This part holds the sliding idler at the rear of the right-hand track frame. Datum: the idler's axis at its normal setting; forward and up are positive.

- Front end: continues a 100 × 40 × 4.5 mm rectangular tube (corner radius 9) from 225 ahead, centred on the axis.
- Rear end: a cap with an 89 × 29 spigot closes it 45 behind the axis and takes the tension screw's pull.
- Inside: a bar 80 high, 25 thick, from 28 behind to 145 ahead. It travels 14 back and 75 forward, and lies against the inboard side.
- Two M12 screws clamp the bar from inboard, 27 below the axis, at 0 and 125 ahead. They move with it.
- A 44 mm spacer on the axle passes out through the outboard side. It must be stopped at 75 forward.
- A 60 × 40 post stands on top, 190 ahead.
- Track pull: 4.6 kN forward, acting 110 outboard of the tube's middle. Mud and water.
- 50 a year.

The neighbour in front is a 100 × 40 × 4.5 tube, so the same S235 tube carries straight on. A 270 mm length is sawn off and milled. Its 91 × 31 bore leaves the bar 5.5 mm above and below and 6 mm across, so the raw inside guides nothing; the clamp screws hold the bar to the inboard wall. The tube's seam is turned outboard, away from that face.

The outboard wall has a 46 mm slot, open at the rear so that bar and axle can enter. Its round end lies 97 mm ahead of the axis, where it stops the 44 mm spacer after 75 mm of travel.

The inboard wall has two 13.5 mm slots with 89 mm between end centres, which is the whole travel. They leave 22.5 mm of wall between them.

The pull bends the tube by 4.6 × 110 = 506 N m. Across the slotted section that is roughly 60 MPa.

The model, in OpenSCAD:

```openscad
/*
Idler guide. The right beam's rear end, butt-welded on: its +z wall lies outboard, and has the tube's seam.

x runs forward, y up; the origin is in the tube's middle, 165 ahead of the idler's axis at its normal setting.
*/

$fn = 96;

CLEAR = 13.5;  // ISO 273 clearance hole, M12
IDLER_Y = -165;
BEAM_H = 100;
BEAM_W = 40;
BEAM_T = 4.5;
BEAM_R = 9;
BEAM_Y0 = 60;
GUIDE_Y0 = -210;
BOSS_HEAD_D = 44;
SLIDE_END = 28;
SLACKEN = 75;
AXLE_SLOT_W = 46;
CLAMP_YS = [0, 125];
CLAMP_DROP = 27;
GUIDE_CAP_SPIGOT = 3;
TIGHTEN = IDLER_Y - SLIDE_END - GUIDE_Y0 - GUIDE_CAP_SPIGOT;

AXLE_SLOT_END = IDLER_Y + SLACKEN - (AXLE_SLOT_W - BOSS_HEAD_D) / 2;
CLAMP_SLOTS = [for (y = CLAMP_YS) [IDLER_Y + y - TIGHTEN, IDLER_Y + y + SLACKEN]];

eps = 1;

module rounded_rectangle(width, height, radius) {
    offset(r = radius)
        square([width - 2 * radius, height - 2 * radius], center = true);
}

module tube_section(width, height, wall, radius) {
    difference() {
        rounded_rectangle(width, height, radius);
        rounded_rectangle(width - 2 * wall, height - 2 * wall, radius - wall);
    }
}

// Slot along x, between the centres of its end arcs
module slot(start, end, width) {
    hull()
        for (x = [start, end])
            translate([x, 0]) circle(d = width);
}

difference() {
    translate([GUIDE_Y0, 0, 0])
        rotate([90, 0, 90])
            linear_extrude(BEAM_Y0 - GUIDE_Y0)
                tube_section(BEAM_H, BEAM_W, BEAM_T, BEAM_R);

    // Axle slot, open at the rear, through the +z wall
    linear_extrude(BEAM_W / 2 + eps)
        slot(GUIDE_Y0 - AXLE_SLOT_W, AXLE_SLOT_END, AXLE_SLOT_W);

    // Clamp slots, through the -z wall
    for (s = CLAMP_SLOTS)
        translate([0, -CLAMP_DROP, -BEAM_W / 2 - eps])
            linear_extrude(BEAM_W / 2 + eps)
                slot(s[0], s[1], CLEAR);
}
```
